A 50 mm wide AT10 belt (teeth 2.5 mm high, 7.3 mm at the root, 50° between flanks) drives a carriage with 3,400 N, or 5,000 N at rest, and this pulley turns it at up to 667 rpm with less than 0.2 mm of backlash. It runs in two bearings of 60 mm bore and 18 mm width, inner faces 30 mm either side of its middle, each spaced from the belt by a 4 mm guide ring with a 91 mm rim that must stand above the belt's back. A 50 mm keyless hub drives it from either end, the belt loads it with up to 13,600 N, its ends must stay within 51 mm of the middle, and 800 are needed a year.

With 27 teeth the belt's back runs at 88.4 mm, under the 91 mm rims. A 28th tooth would lift it to 91.6 mm, above them.

Pulley and hollow shaft are one piece of C45, turned from hollow bar. The 60 mm journals leave a 5 mm wall round the 50 H7 bore. Half the belt load, 6,800 N, acts 13 mm from the shoulder on a section modulus of 10,980 mm³, which gives 8 MPa. The wall's real task is to stand the hub's grip.

The toothed face is 52 mm wide, 1 mm more than the belt on each side. Grooves 2.35 mm deep let the belt's teeth bear on the floor, and a 5.1 mm floor leaves 0.13 mm of backlash. They are milled on a dividing head, with R0.75 roots.

The bore is ground first, then both journals on an expanding mandrel in it, so that they run true to each other. Nickel plating protects the rest.

CAD program (CadQuery, mm):

```python
"""Pulley. Toothed pulley and hollow shaft in one piece, about z."""

import math
import cadquery as cq

TOOTH_ANGLE = 50
PULLEY_TEETH, PULLEY_D, PULLEY_FACE, PULLEY_L, PULLEY_BORE = 27, 84.1, 52, 98, 50  # AT10 tip circle; bore 50 H7, for a keyless hub
GROOVE_DEPTH, GROOVE_FLOOR, GROOVE_TIP_R = 2.35, 5.1, 1.2  # AT10 groove with the narrow gap of a positioning drive: the belt's teeth bear on its floor
GROOVE_ROOT_R = 0.75  # as a 1.5 mm ball mill leaves it; a form hob leaves 0.5
FLOOR_R = PULLEY_D / 2 - GROOVE_DEPTH
JOURNAL_D, JOURNAL_CHAMFER = 60.02, 0.8  # m5, as the shaft is hollow


def pulley_rim():
    """The toothed rim; the first groove lies on +x."""
    high = GROOVE_DEPTH + 1
    mouth = GROOVE_FLOOR / 2 + high * math.tan(math.radians(TOOTH_ANGLE / 2))
    groove = (
        cq.Workplane("XY")
        .polyline([(0, -GROOVE_FLOOR / 2), (high, -mouth), (high, mouth), (0, GROOVE_FLOOR / 2)])
        .close()
        .extrude(PULLEY_FACE, both=True)
        .val()
    )
    grooves = (
        cq.Workplane("XY")
        .polarArray(FLOOR_R, 0, 360, PULLEY_TEETH)
        .eachpoint(lambda loc: groove.moved(loc))
    )
    mid_r = PULLEY_D / 2 - GROOVE_DEPTH / 2
    return (
        cq.Workplane("XY")
        .circle(PULLEY_D / 2)
        .extrude(PULLEY_FACE / 2, both=True)
        .cut(grooves)
        .edges("|Z")
        .filter(lambda e: math.hypot(e.Center().x, e.Center().y) > mid_r)
        .fillet(GROOVE_TIP_R)
        .edges("|Z")
        .filter(lambda e: math.hypot(e.Center().x, e.Center().y) < mid_r)
        .fillet(GROOVE_ROOT_R)
    )


journal = cq.Workplane("XY").circle(JOURNAL_D / 2).extrude(PULLEY_L / 2, both=True)
bore = cq.Workplane("XY").circle(PULLEY_BORE / 2).extrude(PULLEY_L, both=True)

result = (
    pulley_rim()
    .union(journal)
    .cut(bore)
    .faces("<Z or >Z")
    .edges()
    .chamfer(JOURNAL_CHAMFER)
)
```
